- Turns on a robot's base and carries its upper arm. Datum: base axis and mounting face; z up, x across, -y ahead.
- Base drive: output face at z 225, 50 pilot, eight M6 on 70. Fixed deck below z 233, 216 across. A seal sleeve of 88 bore fits round the hub.
- Arm drive: axis along x at y -30, z 375; output face at x 99, same pilot and threads. Its case, 126 across, turns with the arm. A stop sector on it, 45° between its two screws at radius 58, points up at 0° and sweeps from -105° to +133° (ahead), with screw heads out to x 100.
- Upper arm, between the cheeks: hub 140 across, x -71 to 75. Further out it is wider than the gap: x ±86 at 114 from its axis. On its rear stop, at -106°, its underside passes y 60, z 275 and y 101, z 252.
- Far cheek: plane x -77, M6 at y ±27, z 245 and 257; 5 mm dowels at y ±40, z 248.
- Steel stop dog in front: 18 wide, M6 at y -92 and -77.
- Caps: 102 on top, 100 at the side.
- 12 mm cable bundle from centre to far cheek.
- Peak torque: 330 Nm about the arm axis, 250 about z; 7.9 kN from the sector.
- 600 a year, indoors.

The 330 Nm has to get from the arm drive into the base, so foot and near cheek are one piece and that torque crosses no joint between them. A hollow shape like this, 600 times a year, suits sand casting in A356, with only the seats machined.

Both drives bolt up through wells 82 across. The M6 heads on the 70 circle reach 80, so a straight driver gets to them, and a cap closes each well. Eight screws at 10 kN hold 8 × 10 × 0.15 × 35 = 420 Nm by friction. The web under the heads is 7 mm at the arm drive, and the floor is 13 mm at the base.

The foot is a cored dome with walls of about 5.5 mm. A ring wall round the well ties floor to dome, so both share the arm's moment. An opening toward the far side lets the cables out. The stop sector runs in a curved track, 12 wide, milled into the cheek. The dog sits in a close slot, so its load goes into the casting and not into its screws.

The model, in build123d:

```python
"""Shoulder."""

import math
from collections import namedtuple
from functools import cache
from build123d import *

J2_HEIGHT = 375
J2_AHEAD = 30
RANGE = {"J1": (-170, 170), "J2": (-105, 133), "J3": (-205, 65), "J4": (-190, 190), "J5": (-120, 120), "J6": (-360, 360)}
MIDDLE = (0, 0)
J2_AT = (-J2_AHEAD, J2_HEIGHT)
PITCH = {3: 0.5, 4: 0.7, 5: 0.8, 6: 1.0, 8: 1.25, 12: 1.0}
TAP_DRILL = {3: 2.5, 4: 3.3, 5: 4.2, 6: 5.0, 8: 6.8, 12: 11.0}
CLEAR = {3: 3.4, 4: 4.5, 5: 5.5, 6: 6.6, 12: 13.5}
STOCK = 2
SAND_DRAFT = 1.2
LEAD_IN = 0.5
SLIP = 0.04
WALL = 4.5
SEAT_WALL = 5  # the cast ring under a sunk cap or flange reaches this far beyond its rim
DRILL_POINT = 140
SHOULDER_ROWS = (
    (228, 96, 12, -49.5, 58.5, 49.5, 58.5, 8),
    (255, 97, 12, -51, 54, 49, 55, 8),
    (285, 101, 12, -63, 31, 46, 37, 7),
    (315, 105, 12, -79, 14, 43, 18, 6),
    (345, 108, 11, -92, 5, 40, 7, 5),
    (375, 109, 11, -98, 3, 38, 3, 5),
)
FOOT_D = 216
BASE_TOP = 225
FOOT_UNDER = 234
FOOT_FLOOR = 239
HUB_D = 88
HUB_FLOOR = 238
DOME = ((52, 269), (80, 265), (100, 253), (130, 212))
DOME_FLAT = ((42, 280), (130, 233))  # the dome's back clears the arm as it lies on its stop
CHEEK_IN = 77
CHEEK_BLEND = 16
CHEEK_RELIEF = ((63, 288), (49, 330))
RELIEF_DEEP = 2.5
J2_RECESS, J2_OUTPUT, J2_HEADS, J2_CAP_SEAT, FOOT_CAP_SEAT, BOLT_WELL = 89, 99, 106, 113, 266, 82
FOOT_RING_UNDER = FOOT_CAP_SEAT - 7
CHEEK_BOLTS = tuple((y, z) for y in (-27, 27) for z in (245, 257))
CHEEK_DOWELS = ((-40, 248), (40, 248))
DOG_FACE = -119
DOG_TOP = 243
DOG_HALF = 9
DOG_TAIL, DOG_SCREWS = -68, ((0, -92), (0, -77))
PRONG_PAD = 60
J3_SEAT = 51.5
OVERRUN = 1  # degrees from the controller's limit to the stop
SECTOR_AT = 90
J2_TRACK_WIDE = 12
J2_TRACK_FLOOR = 101
FORK_SEAM = 46
J5_SEAT = 41
WRIST_NOSE = -52
WRIST_SEAT = 24
J5_OUTPUT = 19.5
J6_OUTPUT = -67
MITRE_SHIM = 0.3
CAP_TURN = 11
Cap = namedtuple("Cap", "d rim high pcd port")
FOOT_CAP = Cap(102, 4, 5, 92, None)
J2_CAP = Cap(100, 3.5, 8, 91, (-17, -24))
Reducer = namedtuple("Reducer", "size ratio body flange front back long case_bolts output output_bolts spigot shaft bore nose tail collar grams shares sunk hub", defaults=((0.52, 0.3, 0.18), 0, (0, 0)))
REDUCER = {
    "J1": Reducer(32, 50, 106, 126, 4, 16, 48, (116, 8, 5), 86, (70, 8, 6), 50, 42, 32, 0, 22, (64, 56), 3100),
    "J2": Reducer(32, 80, 106, 126, 16, 24, 42, (116, 8, 5), 86, (70, 8, 6), 50, 32, 0, 0, 0, None, 2500),
    "J3": Reducer(32, 50, 112, 142, 2, PRONG_PAD - J3_SEAT, 43, (125, 8, 4), 68, (56, 8, 5), 44, 28, 0, 23, 0, None, 3200, (0.66, 0.17, 0.17), sunk=2.5),
    "J4": Reducer(17, 50, 64, 80, 5, 11, 34, (72, 6, 3), 52, (42, 6, 4), 32, 24, 21, 0, 13.5, (38, 39.5), 720),
    "J5": Reducer(20, 50, 70, 90, J5_SEAT - J5_OUTPUT, FORK_SEAM - J5_OUTPUT, 27, (77, 12, 3), 46, (27, 6, 4, 48), 16, 8, 0, 0, 9, (11, 28), 800, (0.65, 0.21, 0.14), sunk=2),
    "J6": Reducer(17, 50, 60, 80, 7, WRIST_NOSE - J6_OUTPUT, 34, (70, 6, 3), 45, (32, 6, 3), 24, 21, 17, 0, 18.5, (25, -J6_OUTPUT - WRIST_SEAT - MITRE_SHIM), 700, (0.61, 0.24, 0.15), hub=(36, 4.5)),
}


def point(side, level, spot=MIDDLE):
    values = list(spot)
    values.insert("XYZ".index(side[1]), level)
    return Vector(*values)


def sign(side):
    return 1 if side[0] == "+" else -1


def way(side):
    return point(side, sign(side))


def on(side, level, spot=MIDDLE, turn=0):
    """The place whose z looks toward that side."""
    return Plane(point(side, level, spot), point(side, 0, (1, 0)), way(side)).location * Rot(0, 0, turn)


def polar(radius, angle, at=MIDDLE):
    return at[0] + radius * math.cos(math.radians(angle)), at[1] + radius * math.sin(math.radians(angle))


def ring(pcd, count, at=MIDDLE):
    """A bolt circle. Four or eight holes straddle the axes, six start on one."""
    start = 0 if count == 6 else 180 / count
    return tuple(polar(pcd / 2, start + k * 360 / count, at) for k in range(count))


def span(a0, a1, b0, b1):
    return (a0, b0), (a1, b0), (a1, b1), (a0, b1)


def shifted(spots, by, times=1):
    return tuple((a + times * by[0], b + times * by[1]) for a, b in spots)


def slope(degrees):
    return math.tan(math.radians(degrees))


def rod(side, d, start, end, at=MIDDLE, draft=0):
    """A round boss of diameter d at its end, thicker toward its start by the draft."""
    plane, long = Plane(on(("+" if end > start else "-") + side[1], start, at)), abs(end - start)
    return Solid.make_cone(d / 2 + long * slope(draft), d / 2, long, plane) if draft else Solid.make_cylinder(d / 2, long, plane)


def contour(side, level, outline, r=0, grow=0):
    wire = Wire.make_polygon([point(side, level, spot) for spot in outline])
    if grow:
        wire = wire.offset_2d(grow, kind=Kind.INTERSECTION)
    face = Face(wire)
    return face.fillet_2d(r + grow, face.vertices()).outer_wire() if r else wire


def between_arcs(a, b):
    """The outline between two arcs, each through three points."""
    return Wire([Edge.make_three_point_arc(*a), Edge.make_line(a[2], b[2]), Edge.make_three_point_arc(*b[::-1]), Edge.make_line(b[0], a[0])])


def prism(side, outline, start, end, r=0):
    return Solid.extrude(Face(contour(side, start, outline, r)), point(side, end - start))


def drafted(side, outline, levels, widest, draft, r=0):
    """A prism through these levels, with draft from the level where it is widest. The outline is its smallest."""
    reach = max(abs(level - widest) for level in levels)
    return Solid.make_loft([contour(side, level, outline, r, 0.01 + (reach - abs(level - widest)) * slope(draft)) for level in levels], ruled=True)


def broken(profile):
    """A lathe profile of (radius, z) with each third value, a chamfer, worked in."""
    out = []
    for before, here, after in zip(profile[-1:] + profile[:-1], profile, profile[1:] + profile[:1]):
        for other in (before, after) if len(here) > 2 else (None,):
            part = here[2] / math.dist(here[:2], other[:2]) if other else 0
            out.append(tuple(a + (b - a) * part for a, b in zip(here[:2], other or here)))
    return out


def half_section(profile):
    return Face(Wire.make_polygon([(r, 0, z) for r, z in broken(profile)]))


def spun(profile):
    return Solid.revolve(half_section(profile), 360, Axis.Z)


Bore = namedtuple("Bore", "side d top floor at core mouth keep", defaults=(MIDDLE, 0, None, 0))
Pocket = namedtuple("Pocket", "side outline top floor r")
Facing = namedtuple("Facing", "side outline top floor")
BackFace = namedtuple("BackFace", "side d face to at through")
Holes = namedtuple("Holes", "side kind d top deep spots pitch", defaults=(0,))  # kind: drill, tap, ream, flat or sink; a pitch only where it isn't the usual one
Keyway = namedtuple("Keyway", "side wide ends top floor")
Band = namedtuple("Band", "side at radii angles top floor")  # a sector of a ring, with both ends in free air
Track = namedtuple("Track", "side at radius wide angles top floor")  # a curved slot; the angles are those of its round ends' centres


def hole_profile(f):
    kind, d, deep, tip = f.kind, f.d, f.deep, 1 / slope(DRILL_POINT / 2)
    if kind == "flat":
        return [(0, 0), (d / 2, 0), (d / 2, -deep), (0, -deep)]
    if kind == "sink":
        return [(0, 0), (d / 2, 0), (0, -d / 2)]
    if kind == "drill":
        return [(0, 0), (d / 2, 0), (d / 2, -deep), (0, -deep - tip * d / 2)]
    core, drilled = pilot_hole(f)
    return [(0, 0), (d / 2, 0), (d / 2, -deep), (core / 2, -deep), (core / 2, -drilled), (0, -drilled - tip * core / 2)]


def pitch_of(f):
    return f.pitch or PITCH[f.d]


def pilot_hole(f):
    """The drill that goes before a tap or reamer, and its depth."""
    if f.kind != "tap":
        return f.d - 0.2, f.deep + 1
    return round(f.d - f.pitch, 1) if f.pitch else TAP_DRILL[f.d], f.deep + 2 * pitch_of(f)


def track_outline(f):
    plane = Plane(on(f.side, f.top))
    middle = [plane.to_local_coords(point(f.side, f.top, polar(f.radius, angle, f.at))) for angle in (f.angles[0], sum(f.angles) / 2, f.angles[1])]
    with BuildSketch(plane) as outline:
        SlotArc(Edge.make_three_point_arc(*middle), f.wide)
    return outline.sketch.face()


def removed_by(f):
    if isinstance(f, Holes):
        tool = spun(hole_profile(f))
        return [tool.moved(on(f.side, f.top, spot)) for spot in f.spots]
    if isinstance(f, BackFace):
        return [rod(f.side, f.d, f.face, f.to, f.at)]
    if isinstance(f, Keyway):
        start, end = (point(f.side, f.top, spot) for spot in f.ends)
        slot = Wire([Edge.make_line((0, 0), ((end - start).length, 0))]).offset_2d(f.wide / 2)
        return [Solid.extrude(Plane(start, end - start, way(f.side)) * Face(slot), point(f.side, f.floor - f.top))]
    if isinstance(f, Band):
        arcs = [[point(f.side, f.top, polar(r, angle, f.at)) for angle in (f.angles[0], sum(f.angles) / 2, f.angles[1])] for r in f.radii]
        return [Solid.extrude(Face(between_arcs(*arcs)), point(f.side, f.floor - f.top))]
    if isinstance(f, Track):
        return [Solid.extrude(track_outline(f), point(f.side, f.floor - f.top))]
    if not isinstance(f, Bore):
        return [prism(f.side, f.outline, f.top, f.floor, getattr(f, "r", 0))]
    r, high = f.d / 2, abs(f.top - f.floor)
    wall = [(r, high)]
    if f.mouth is not None:
        mouth = abs(f.mouth - f.floor)
        wall = [(r, mouth - LEAD_IN), (r + LEAD_IN, mouth)] + [(r + LEAD_IN, high)] * (high > mouth)
    return [spun([(f.keep / 2, 0), (r, 0), *wall, (f.keep / 2, high)]).moved(on(f.side, f.floor, f.at))]


def machine(features):
    """Cuts the features out of the part that is being built, one side at a time."""
    for side in dict.fromkeys(f.side for f in features):
        add([solid for f in features if f.side == side for solid in removed_by(f)], mode=Mode.SUBTRACT)


def bolt_spots(bolts, at=MIDDLE):
    pcd, count, _, *apart = bolts
    return tuple(polar(pcd / 2, (k - (count - 1) / 2) * apart[0], at) for k in range(count)) if apart else ring(pcd, count, at)


def bolt_holes(side, kind, bolts, top, deep, at=MIDDLE):
    thread = bolts[2]
    return Holes(side, kind, thread if kind == "tap" else CLEAR[thread], top, deep, bolt_spots(bolts, at))


def crowned(level, half, side, low, low_crown, high, high_crown, corner):
    """Four shallow arcs with rounded corners."""
    middle = (low + high) / 2
    arcs = [
        Edge.make_three_point_arc(*[(x, y, level) for x, y in points])
        for points in (
            ((half, low), (half + side, middle), (half, high)),
            ((half, high), (0, high + high_crown), (-half, high)),
            ((-half, high), (-half - side, middle), (-half, low)),
            ((-half, low), (0, low - low_crown), (half, low)),
        )
    ]
    arcs = [arc.trim(corner / arc.length, 1 - corner / arc.length) for arc in arcs]
    edges, pull = [], 0.6 * corner
    for a, b in zip(arcs, arcs[1:] + arcs[:1]):
        edges += [a, Edge.make_bezier(a @ 1, a @ 1 + (a % 1) * pull, b @ 0 - (b % 0) * pull, b @ 0)]
    return Wire(edges)


@cache
def limb(rows, wall=0, ahead=False, round_end=True):
    """A link lofted through its rows, up or ahead, and closed round its joint axis. With a wall: the room inside it."""
    sections = []
    for k, (level, half, side, low, low_crown, high, high_crown, corner) in enumerate(rows):
        a, b = (rows[max(k - 1, 0)], rows[k + 1]) if k + 1 < len(rows) else (rows[k], rows[k])
        thick = [wall * math.hypot(1, (b[i] - a[i]) / (b[0] - a[0] or 1)) for i in (1, 3, 5)]
        sections.append(crowned(level, half - thick[0], side, low + thick[1], low_crown, high - thick[2], high_crown, max(corner - wall, 3)))
    body = Solid.make_loft(sections)
    if round_end:
        centre = (0, (low + high) / 2, level)
        body = body.fuse(Solid.revolve(Face(sections[-1]).split(Plane(centre, z_dir=(0, 1, 0))), 180, Axis(centre, (1, 0, 0))))
    return body.solid().moved(Rot(90 * ahead, 0, 0))


def shoulder_skin(wall=0):
    return limb(SHOULDER_ROWS, wall)


def dome(wall=0):
    (flat, top), (rim, skirt) = DOME[0], DOME[-1]
    with BuildPart() as body:
        with BuildSketch(Plane.YZ):
            with BuildLine():
                curve = Spline(*[(r - wall * (r > flat) / 2, z - wall) for r, z in DOME], tangents=((1, 0), (0.5, -1)))
                Polyline(curve @ 1, (0, skirt - wall), (0, top - wall), curve @ 0)
            make_face()
        revolve(axis=Axis.Z)
        (front, high), (back, low) = DOME_FLAT
        under = wall * math.hypot(1, (high - low) / (back - front))
        add(prism("+X", ((front, high - under), (back, low - under), (back, high)), -rim, rim), mode=Mode.SUBTRACT)
    return body.part


R1, R2, R3, R4, R5, R6 = REDUCER.values()


def cap_screws(cap, at=MIDDLE):
    return tuple(polar(cap.pcd / 2, CAP_TURN + angle, at) for angle in range(45, 360, 90))


def cap_seat(side, cap, top, seat, at, core):
    return [Bore(side, cap.d + 0.6, top, seat, at, core=core), Holes(side, "tap", 3, seat, 6, cap_screws(cap, at))]


@cache
def shoulder_outer():
    with BuildPart() as body:
        add(shoulder_skin())
        add(drafted("+X", span(-130, 130, FOOT_UNDER - 1.5, 460), (-CHEEK_IN - STOCK, 0, 125), 0, SAND_DRAFT), mode=Mode.INTERSECT)
        add(rod("+Z", HUB_D + 2 * STOCK, FOOT_UNDER, BASE_TOP - 2 * STOCK) & drafted("+X", span(-60, 60, BASE_TOP - STOCK, 240), (-48, 0, 48), 0, SAND_DRAFT))
    return body.part


@cache
def shoulder_cores():
    with BuildPart() as gap:
        add(prism("+X", span(-122, 122, 236, 458), -CHEEK_IN - STOCK - 1, CHEEK_IN))
        add(dome(), mode=Mode.SUBTRACT)
        fillet([e for e in gap.edges() if e.geom_type != GeomType.LINE and abs(e.center().X) > CHEEK_IN - 0.1], CHEEK_BLEND)
        add(drafted("+X", shifted(CHEEK_RELIEF, (-6, 0)) + shifted(CHEEK_RELIEF[::-1], (6, 0)), (CHEEK_IN - 1, CHEEK_IN + RELIEF_DEEP), CHEEK_IN - 1, 70, r=3))
        add(rod("+X", R2.flange - 4, CHEEK_IN - 5, 86, J2_AT, SAND_DRAFT))
        add(rod("+X", R2.body - 4, CHEEK_IN, J2_OUTPUT - STOCK, J2_AT, SAND_DRAFT))
        add(rod("+X", R2.spigot - 6, CHEEK_IN, 125, J2_AT, SAND_DRAFT))
        add(rod("+X", BOLT_WELL - 6, J2_HEADS + STOCK, 140, J2_AT, SAND_DRAFT))
    with BuildPart() as room:
        add(dome(WALL + 1))
        add(prism("+X", span(-90, 90, 230, 330), CHEEK_IN + WALL + 1, 130))
        add(rod("+X", R2.flange + 12, CHEEK_IN, 130, J2_AT), mode=Mode.SUBTRACT)
        add(shoulder_skin(WALL + 1), mode=Mode.INTERSECT)
        add(prism("+Z", span(-62, 130, -130, 130), FOOT_FLOOR, 320), mode=Mode.INTERSECT)
        add(rod("+Z", FOOT_CAP.d + 2 * SEAT_WALL, 280, FOOT_RING_UNDER), mode=Mode.SUBTRACT)
        add(rod("+Z", BOLT_WELL + 10, 280, FOOT_UNDER), mode=Mode.SUBTRACT)  # this wall shares the arm's moment between floor and dome
        add([prism("+Z", span(-DOG_HALF - 7, DOG_HALF + 7, -130, end), under, 280, 6) for end, under in ((DOG_TAIL + 11, FOOT_UNDER), (0, FOOT_RING_UNDER))], mode=Mode.SUBTRACT)
        add(rod("+Z", BOLT_WELL - 4, HUB_FLOOR + STOCK, 275))
        add(rod("+Z", R1.spigot - 6, 200, 250))
        add([prism("+X", span(-16, 16, 241, 260), -95, -55, 6), prism("+X", span(-15, 15, HUB_FLOOR + STOCK, 258), -58, 56, 5)])
    return [gap.part, room.part]


SECTOR_R, SECTOR_HALF = R2.case_bolts[0] / 2, 180 / R2.case_bolts[1]  # the stop sector spans two case screws
SHOULDER_CUTS = [
    Bore("-Z", HUB_D + 8, BASE_TOP - STOCK - 2, BASE_TOP, core=R1.spigot - 8),
    Bore("-Z", FOOT_D + 4, BASE_TOP - 1, FOOT_UNDER, keep=HUB_D),
    Bore("-Z", R1.spigot, BASE_TOP, HUB_FLOOR + 3, core=R1.spigot - 8, mouth=BASE_TOP),
    bolt_holes("-Z", "drill", R1.output_bolts, BASE_TOP, HUB_FLOOR - BASE_TOP + 3),
    Pocket("-Z", span(-DOG_HALF - SLIP / 2, DOG_HALF + SLIP / 2, DOG_FACE, DOG_TAIL + 6), FOOT_UNDER, DOG_TOP, 5.5),
    Holes("-Z", "tap", 6, DOG_TOP, 9, DOG_SCREWS),
    Facing("-X", span(-85, 85, 228, 282), -CHEEK_IN - STOCK - 1, -CHEEK_IN),
    Bore("-X", R2.flange + 2, CHEEK_IN - 1, J2_RECESS, J2_AT, core=R2.body - 6),
    Bore("-X", R2.body + 2, J2_RECESS, J2_OUTPUT, J2_AT, core=R2.spigot - 8),
    Track("-X", J2_AT, SECTOR_R, J2_TRACK_WIDE, tuple(SECTOR_AT + end + s * (SECTOR_HALF + OVERRUN) for s, end in zip((-1, 1), RANGE["J2"])), J2_RECESS, J2_TRACK_FLOOR),
    Bore("-X", R2.spigot, J2_OUTPUT, J2_HEADS + 3, J2_AT, core=R2.spigot - 8, mouth=J2_OUTPUT),
    bolt_holes("-X", "drill", R2.output_bolts, J2_OUTPUT, 10, J2_AT),
    Holes("-X", "tap", 6, -CHEEK_IN, 14, CHEEK_BOLTS),
    Holes("-X", "ream", 5, -CHEEK_IN, 6, CHEEK_DOWELS),
    *cap_seat("+X", J2_CAP, 121, J2_CAP_SEAT, J2_AT, BOLT_WELL - 8),
    Bore("+X", BOLT_WELL, J2_CAP_SEAT, J2_HEADS, J2_AT, core=R2.spigot),
    *cap_seat("+Z", FOOT_CAP, 270, FOOT_CAP_SEAT, MIDDLE, BOLT_WELL - 6),
    Bore("+Z", BOLT_WELL, FOOT_CAP_SEAT, HUB_FLOOR, core=R1.spigot),
]
outer = shoulder_outer()
cores = shoulder_cores()
cuts = SHOULDER_CUTS

with BuildPart() as piece:
    add(outer)
    for core in cores:
        add(core, mode=Mode.SUBTRACT)
    machine(cuts)

result = piece.part
```
